- Half of a door hinge. The same item, turned end for end, serves on door and jamb; 40,000 a year.
- Datum: pin axis and mid-height.
- Wood: square-cornered recess, 100 mm high and 3 mm deep. Outer edge 37.5 mm from the axis. Shut, the two leaves' faces stand 3 mm apart, evenly about the axis.
- Mating knuckles: 9 mm across, at heights −50 to −33.41, −16.59 to −0.075 and 16.74 to 33.26 mm. End play at most 0.5 mm.
- Pin: 5.37 to 5.41 mm across, through all knuckles.
- Plug: M6 x 0.5 stem, 6 mm long, entering at +50 mm.
- Screws: DIN 7997, 4.5 x 30 mm, 90 degree heads 8.3 mm across with a 0.3 mm rim, never proud.
- Loads: 400 N along the axis, possibly on one knuckle; 110 N across it.
- Damp rooms; dark bronze look, with no white or grey metal under scratches.

The recess and the 3 mm shut gap put a 3 mm flat with its face 1.5 mm from the axis. A 9 mm barrel is then flush with its back. That is one constant section, so the leaf is extruded in brass C385 (close to C360), sawn, milled and bored in a jig.

Two gaps 16.82 mm wide, and a notch of 16.74 mm at the lower end, leave 0.15 mm at each joint and 0.3 mm of end play. Their floors are 5 mm from the axis, 0.5 mm clear of the mating knuckles. One knuckle end has 39.9 mm² of bearing, so 400 N gives 10 MPa.

The bore is reamed to 5.5 mm, a running fit that is also the core of the M6 x 0.5 thread. The thread is 7 mm deep, 1 mm more than the plug needs, and leaves a 1.5 mm wall.

Four 5.5 mm holes, countersunk to 9.4 mm, sink the heads 0.25 mm. They are staggered by 8.4 mm so that the screws are spread over two lines of grain. The brass is darkened and lacquered.

The model, in CadQuery:

```python
"""Leaf. Pin axis on z, origin at half height. Turned end for end it is its own mate; the upper thread stays empty."""

import math

import cadquery as cq

HEIGHT = 100
LEAF_W = 37.5  # pin axis to outer edge
LEAF_T = 3
BARREL_D = 9
BACK = BARREL_D / 2  # the leaf's back is flush with the barrel
FACE = BACK - LEAF_T
ROOT_R = 0.4  # between barrel and face
EDGE_R = 0.3  # the leaf's broken outer edges
KNUCKLES = 6
PITCH = HEIGHT / KNUCKLES
JOINT_GAP = 0.15  # between two knuckles; the end play is twice this
GAP_FLOOR = BARREL_D / 2 + 0.5  # pin axis to the edge that clears the other leaf's knuckles
GAP_W = PITCH + JOINT_GAP
GAPS = [HEIGHT / 2 - (k + 0.5) * PITCH for k in range(1, KNUCKLES, 2)]  # where knuckles 2, 4 and 6 go
BORE_D = 5.5
STEM_D = 6
TAP_L, MOUTH_D = 7, 6.2  # the end knuckle's thread and its chamfer
HOLE_D = 5.5
SINK_D, SINK_ANGLE = 9.4, 90
HOLE_PITCH = 25
HOLE_NEAR, HOLE_FAR = 21.2, 29.6  # from the pin axis
HOLES = [(x, (i - 1.5) * HOLE_PITCH) for i, x in enumerate((HOLE_NEAR, HOLE_FAR, HOLE_FAR, HOLE_NEAR))]


def leaf_section():
    """The extruded profile: a flat with a round bead."""
    root_x = math.sqrt((BARREL_D / 2) ** 2 - FACE**2)
    return (
        cq.Workplane("XY", origin=(0, 0, -HEIGHT / 2))
        .moveTo(0, BACK)
        .lineTo(LEAF_W, BACK)
        .lineTo(LEAF_W, FACE)
        .lineTo(root_x, FACE)
        .threePointArc((0, -BARREL_D / 2), (0, BACK))
        .close()
    )


leaf = (
    leaf_section()
    .extrude(HEIGHT)
    .edges(cq.selectors.NearestToPointSelector((BARREL_D / 2, FACE, 0)))
    .fillet(ROOT_R)
    .edges("|Z and >X")
    .fillet(EDGE_R)
)

gaps = cq.Workplane("XY").pushPoints([(0, 0, z) for z in GAPS]).box(2 * GAP_FLOOR, 2 * BARREL_D, GAP_W)
leaf = leaf.cut(gaps)

leaf = (
    leaf.copyWorkplane(cq.Workplane("XY", origin=(0, 0, HEIGHT / 2)))
    .pushPoints([(0, 0)])
    .hole(BORE_D)
    .pushPoints([(0, 0)])
    .cskHole(STEM_D, MOUTH_D, 90, depth=TAP_L)
)

leaf = (
    leaf.copyWorkplane(cq.Workplane("XZ", origin=(0, FACE, 0)))
    .pushPoints(HOLES)
    .cskHole(HOLE_D, SINK_D, SINK_ANGLE)
)

result = leaf
```
